Wheelchair tyres stand and turn on rollers in an outdoor washer. This part is the roller's body, between two end plugs that carry the bearings.

1. The running diameter is 20 mm, because a ramp edge ends 2.4 mm from it.
2. The plugs' shoulders are 288 mm apart. From each shoulder a knurled spigot, 16.55 mm in diameter and 16 mm long, reaches inward and must be held by a press fit.
3. The bearings' middles are 320 mm apart, centred on the body.
4. A wheel may put 1000 N on any point while it crosses.
5. A 7.96 mm shaft runs through the middle and must never be touched.
6. Water, grit and wet tyres are constant.

Forty are needed a year.

A wheel at mid-span is the worst case: 1000 × 320/4 = 80 N m. If the plugs' 16.5 mm bore ran right through, the section modulus would be 422 mm³ and the stress 190 MPa, too near the 205 MPa or so at which stainless 304 yields. So the middle is bored only 12 mm. That gives 684 mm³ and 117 MPa.

The tube then sags about 0.5 mm, while the shaft has 2 mm of room all round.

Each end is turned out to 16.5 mm for a depth of 17 mm. The knurl bites with 0.05 mm of interference, and the spare millimetre of depth lets the plug's shoulder close on the tube's end face. A 0.4 mm chamfer at each mouth starts the plug straight.

Stainless steel needs no coating, which tyres and grit would wear away. Facing and boring 288 mm lengths takes only a lathe.

The part in build123d (millimetres):

```python
"""Roller tube."""

from build123d import *

LEAD_IN = 0.4
ROLLER_L = 300
ROLLER_D = 20
PLUG_SHOWS = 6
TUBE_L, TUBE_BORE, SEAT_D, SEAT_L = ROLLER_L - 2 * PLUG_SHOWS, 12, 16.5, 17
BOTTOM = (Align.CENTER, Align.CENTER, Align.MIN)


def round_bar(d, start, end, at=(0, 0), mode=Mode.ADD):
    with Locations((*at, start)):
        Cylinder(d / 2, end - start, align=BOTTOM, mode=mode)


with BuildPart() as tube:
    round_bar(ROLLER_D, 0, TUBE_L)
    round_bar(TUBE_BORE, 0, TUBE_L, mode=Mode.SUBTRACT)
    for start in (0, TUBE_L - SEAT_L):
        round_bar(SEAT_D, start, start + SEAT_L, mode=Mode.SUBTRACT)
    chamfer(tube.edges().filter_by(lambda e: e.geom_type == GeomType.CIRCLE and e.radius < ROLLER_D / 2 - 1 and e.center().Z in (0, TUBE_L)), LEAD_IN)

result = tube.part
```
